- An optical sensor in a drone's belly watches the ground through this part, which also keeps grit out.
- Datum: centre of a round hole, 7.15 across, on the outer face of the belly cover; z goes inward. The cover is 1.2 thick there and the part is fitted from inside.
- The sensor's barrel, 6 across, ends at z 2.6 on the same axis. It must not be touched.
- Room sideways inside the cover: 6 from the axis.
- Nothing may stand proud of the outer face.
- No load but handling; outdoors, dry.
- 20,000 a year.

The pane must be clear, flush outside and impossible to push out through the hole. Moulded polycarbonate does this in one piece and stands knocks from stones.

The pane is a disc 7.0 mm across and 1.2 mm thick, so it fills the hole with 0.15 mm of play and ends level with both faces of the cover. Behind it a ring 9.4 mm across overlaps the hole's edge by 1.1 mm all round. That is the glue face, and it sets the depth.

The ring is 1.0 mm high and ends at z 2.2, which leaves 0.4 mm to the barrel. It is open inside, 4.8 mm across, so the sensor looks through a single 1.2 mm thickness. The gate goes on the ring's rim, outside the view.

The model, in CadQuery:

```python
"""Sensor window."""

import cadquery as cq

WALL = 1.2
WINDOW_D = 7.0

window = (
    cq.Workplane("XY")
    .circle(WINDOW_D / 2)
    .extrude(WALL)
    .faces(">Z")
    .workplane()
    .circle(WINDOW_D / 2 + 1.2)
    .circle(WINDOW_D / 2 - 1.1)
    .extrude(1)
)

result = window
```
